- This is the outer arm of a heavy quadcopter, between a folding joint and a motor unit.
- Measure from its inner end, which seats in a metal sleeve. The sleeve's bore is 40.1 mm and grips the first 65 mm.
- Two M2.5 screws enter from each side, on the level diameter, at 17 and 53 mm. They stop the arm from twisting.
- The motor unit clamps onto a plain 40 mm round at the outer end, which must lie at 348 mm.
- Peak thrust is 147 N upward at 308 mm.
- A 25 mm bundle of motor leads runs inside.
- Flown in dry weather; every gram counts.
- 800 a year.

Both neighbours want a 40 mm round, so a plain tube does the whole job. It is roll-wrapped carbon-epoxy (stock class phenolic laminate), sawn to 348 mm.

The worst section is at the sleeve's mouth: 147 N x 243 mm = 35.7 N m. A 1 mm wall gives a section modulus of 1,165 mm³, so the stress is 31 MPa. At 50 GPa the load point rises about 0.6 mm beyond the sleeve. The wall weighs 66 g a tube; aluminium of the same size would weigh about 115 g. The 38 mm bore passes the leads easily.

The screws' holes are 2.7 mm, drilled in a jig through one wall from each side. They lie on the level diameter, where bending from thrust is least, and inside the sleeve's grip. The outer end stays undrilled for the motor clamp.

The model, in build123d:

```python
"""Arm tube."""

from build123d import *

SPAN = 1200  # over opposite tube ends; the tubes' length makes it up
HINGE_R = 249  # from the body's centre to the joint face
TUBE_D, TUBE_WALL, TUBE_SEAT = 40, 1, 3
TUBE_L = SPAN / 2 - HINGE_R - TUBE_SEAT
KEY_X = (20, 56)
KEY_HOLE = 2.7


def across(point, y=0):
    """A place on the x-z plane, whose own z looks along +y."""
    return Location((point[0], y, point[1]) if isinstance(point, tuple) else (point.X, y, point.Y), (-90, 0, 0))


def tube(outer, wall, length):
    with BuildPart(mode=Mode.PRIVATE) as part:
        with BuildSketch():
            Circle(outer / 2)
            Circle(outer / 2 - wall, mode=Mode.SUBTRACT)
        extrude(amount=length)
    return part.part


with BuildPart() as arm:  # the free end takes propulsion units made for 40 mm tube
    add(tube(TUBE_D, TUBE_WALL, TUBE_L))
    with Locations([across((0, x - TUBE_SEAT)) for x in KEY_X]):
        Cylinder(KEY_HOLE / 2, 2 * TUBE_D, mode=Mode.SUBTRACT)

result = arm.part
```
